A prosthetic arm hangs from a shoulder harness. This part joins one end of the harness webbing to the arm's rigid shell.

- Webbing: 25 mm wide, 1.2 mm thick, sewn on behind the part over a lap of 28 mm.
- Shell: a round seat, 9.5 mm across and 2 mm high, with an M4 button-head screw (head 7.6 mm) in its middle. The part may swing on the screw as the shoulder moves.
- The webbing must end clear of the seat.
- Load: up to 32 N, the arm with 1 kg in its gripper, all on one part.
- It lies against clothing and skin, and gets sweaty.
- 200 a year.

The part must take stitches, bend with the shoulder and not chafe, so it is 3 mm strap leather. Laser cutting needs no knife tool for 200 pieces.

It is as wide as the webbing, 25 mm, so that both edges can be sewn together. The lower end is a half round about the screw, which lets it swing without a corner digging in. The hole is 4.5 mm for the M4 screw and leaves 10 mm of leather to the edge.

The length is 48 mm. The 28 mm lap then ends 7.5 mm above the screw's centre, clear of the seat's 4.75 mm radius. The upper corners are rounded to 7 mm so they do not curl.

At the hole the section is (25 - 4.5) x 3 = 61.5 mm². 32 N gives 0.5 MPa, so stitching and wear govern, not strength.

The part in CadQuery (millimetres):

```python
"""Tab."""

import cadquery as cq

CLEARANCE = {2: 2.4, 2.5: 2.9, 3: 3.4, 4: 4.5}
WEBBING = 25
TAB_LENGTH = 48
TAB_T = 3

tab = (
    cq.Workplane("XY")
    .moveTo(-WEBBING / 2, 0)
    .threePointArc((0, -WEBBING / 2), (WEBBING / 2, 0))
    .lineTo(WEBBING / 2, TAB_LENGTH - WEBBING / 2)
    .lineTo(-WEBBING / 2, TAB_LENGTH - WEBBING / 2)
    .close()
    .extrude(TAB_T)
    .edges("|Z")
    .edges(">Y")
    .fillet(7)
    .faces(">Z")
    .workplane(origin=(0, 0, 0))
    .hole(CLEARANCE[4])
)

result = tab
```
